Needed 60,000 times a year: the part of a robot vacuum cleaner's bumper that touches furniture first, so that neither gets scratched. The bumper's face has a radius of 165.5 mm about the robot's axis and carries a groove 0.8 mm deep, between 19.05 and 22.95 mm above the floor, whose flanks close in by 0.15 mm each toward its bottom; the groove runs round the nose and ends on both sides 27 mm ahead of the robot's centre. The robot arrives at 0.29 m/s and can press with up to 18 N, and nothing may stand out beyond a radius of 168 mm.

Soft contact asks for an elastomer. TPE can be injection moulded, and the strip is moulded in its final curve, an arc of 161°. It then lies in the groove without tension. An extruded strip could have the same section, but the glue would have to hold it bent.

The foot fills the groove: 3.6 mm high at the bottom and 3.9 mm at the face. Its flanks run on to a height of 4 mm, 0.3 mm outside the face. From there the section narrows to a flat nose 2 mm high at a radius of 166.5 mm. So 1 mm of rubber stands proud of the bumper and meets furniture first, 1.5 mm inside the limit.

The ends stop 0.2 mm short of the groove's ends, so the strip drops in without being squeezed lengthwise. The parting line runs at half height, so the mould needs no slide.

CAD program (FreeCAD, mm):

```python
"""Rubber strip."""

import math
import FreeCAD as App
import Part
from FreeCAD import Vector

BUMPER_R = 165.5
RUBBER_Z, RUBBER_END = (19, 23), 27


def spin(section, arc=360):
    """Revolves a section, given as (radius, z) corners, about z."""
    points = [Vector(r, 0, z) for r, z in section]
    outline = Part.makePolygon(points + points[:1])
    return Part.Face(outline).revolve(Vector(0, 0, 0), Vector(0, 0, 1), arc)


def rubber_foot():
    low, high = RUBBER_Z
    return [(BUMPER_R + 0.3, high), (BUMPER_R - 0.8, high - 0.2), (BUMPER_R - 0.8, low + 0.2), (BUMPER_R + 0.3, low)]


low, high = RUBBER_Z
start = math.degrees(math.asin((RUBBER_END + 0.2) / (BUMPER_R - 0.8)))
strip = spin([*rubber_foot(), (BUMPER_R + 1, low + 1), (BUMPER_R + 1, high - 1)], arc=180 - 2 * start)
strip.rotate(Vector(0, 0, 0), Vector(0, 0, 1), start)

result = strip
Part.show(result)
```
